Ten leads climb from beside a turning drive wheel up through the steering plate. They must never touch the tyre. Origin: steering axis, at the floor of the plate's round recess; z up.

- Plate: 8.5 mm thick below the recess, with a window 52 mm wide from y = −18 to −61; M4 threads at (±37.5, −16).
- Wheel support: a notch 52 mm wide from y = −48 to −73, its floor at z = −48.5.
- Tyre: 198 mm diameter, 80 mm wide, edges rounded by 6 mm, axle along y at z = −121.5.
- Slewing ring above: 112 mm bore.
- Lower leads: 6, 8.5, 8.5, 8.5 and 7 mm, at x = −19, −10, 0, 10 and 19. The other five lie on them.
- A clamp bar, 66 × 12 mm with two 3.5 mm tapping screws 57 mm apart, presses on the upper leads with about 250 N.
- 600 a year.

The straight way from notch to ring bore passes the tyre's rounded edge, so the part is a trough at 45°, 51 mm wide, with a 2.5 mm floor between leads and wheel. Its underside stays 7 mm from the tread. Side walls 9 mm high keep the lower leads from the edges of notch and window.

At its head the trough becomes a solid block. Five open slots take the lower leads flush with its face, so that the clamp bears on the upper ones alone and squeezes each pair. The tapping screws bite into 2.7 mm holes beside them. Two flat ears, 4 mm thick, rest in the plate's recess and carry the pull into M4 screws.

Slope, block and ears lie at odd angles to each other. Sintered PA12 makes them in one piece without a mould, and it is tough and smooth enough for cable jackets.

The model, in FreeCAD:

```python
"""Cable guard."""

import FreeCAD as App
import Part
from FreeCAD import Vector
from math import radians, tan

CLEARANCE = {3: 3.4, 4: 4.5, 5: 5.5, 6: 6.6, 8: 9, 10: 11}
WINDOW_W = 52
GUARD_SCREWS = [(-37.5, -16), (37.5, -16)]
GUARD_Y = -27.5
GUARD_SLOPE = 45
GUARD_FOOT = -57
GUARD_W, GUARD_WALL, GUARD_H = WINDOW_W - 1, 2.5, 9
EAR_W, EAR_L, EAR_T = 86, 16, 4
CLAMP_W = 66
CLAMP_L = 12
CLAMP_T = 9
CLAMP_AT = 4
CLAMP_SCREW_X = 28.5
TAPPING_L = 16
TAPPING_PILOT = 2.7
LEAD_PAIRS = [(-19, 6, 6), (-10, 8.5, 4), (0, 8.5, 6), (10, 8.5, 4), (19, 7, 6)]  # x, the lower lead, the upper

SLOPE = App.Placement(Vector(0, GUARD_Y, 0), App.Rotation(Vector(1, 0, 0), GUARD_SLOPE))  # the trough's floor, y up the slope
CLAMP_FACE = SLOPE * App.Placement(Vector(0, CLAMP_AT, GUARD_H), App.Rotation())


def lead_slot(x, lead):
    """Slot for one lead in the clamp, open toward the clamp's face at z = 0."""
    r = lead / 2
    a, b = Vector(x - r, -CLAMP_L, r), Vector(x - r, -CLAMP_L, -r)
    c, d = Vector(x + r, -CLAMP_L, -r), Vector(x + r, -CLAMP_L, r)
    wire = Part.Wire([
        Part.LineSegment(a, b).toShape(),
        Part.Arc(b, Vector(x, -CLAMP_L, -lead), c).toShape(),
        Part.LineSegment(c, d).toShape(),
        Part.LineSegment(d, a).toShape(),
    ])
    return Part.Face(wire).extrude(Vector(0, 2 * CLAMP_L, 0))


foot, head = (CLAMP_FACE.multVec(Vector(0, side * CLAMP_L / 2, 0)) for side in (-1, 1))

trough = Part.makeBox(GUARD_W, CLAMP_AT - GUARD_FOOT, GUARD_WALL + GUARD_H,
                      Vector(-GUARD_W / 2, GUARD_FOOT, -GUARD_WALL))
trough = trough.transformed(SLOPE.toMatrix())

x = -CLAMP_W / 2
profile = Part.makePolygon([
    Vector(x, foot.y, 0),
    Vector(x, head.y + head.z / tan(radians(GUARD_SLOPE)), 0),
    Vector(x, head.y, head.z),
    Vector(x, foot.y, foot.z),
    Vector(x, foot.y, 0),
])
clamp = Part.Face(profile).extrude(Vector(CLAMP_W, 0, 0))

ears = Part.makeBox(EAR_W, EAR_L, EAR_T, Vector(-EAR_W / 2, GUARD_SCREWS[0][1] - EAR_L / 2, 0))
ears = ears.makeFillet(4, [e for e in ears.Edges if e.BoundBox.ZLength > EAR_T / 2])
for x, y in GUARD_SCREWS:
    ears = ears.cut(Part.makeCylinder(CLEARANCE[4] / 2, EAR_T + 2, Vector(x, y, -1)))

guard = trough.fuse(clamp).removeSplitter()
guard = guard.fuse(ears).removeSplitter()

inside_w = GUARD_W - 2 * GUARD_WALL
inside = Part.makeBox(inside_w, -2 * GUARD_FOOT, GUARD_H,
                      Vector(-inside_w / 2, CLAMP_AT - CLAMP_L / 2 + 2 * GUARD_FOOT, 0))
guard = guard.cut(inside.transformed(SLOPE.toMatrix()))

for x, lead, _ in LEAD_PAIRS:
    guard = guard.cut(lead_slot(x, lead).transformed(CLAMP_FACE.toMatrix()))

for x in (-CLAMP_SCREW_X, CLAMP_SCREW_X):
    pilot = Part.makeCylinder(TAPPING_PILOT / 2, TAPPING_L - CLAMP_T + 2, Vector(x, 0, 0), Vector(0, 0, -1))
    guard = guard.cut(pilot.transformed(CLAMP_FACE.toMatrix()))

result = guard.removeSplitter()
Part.show(result)
```
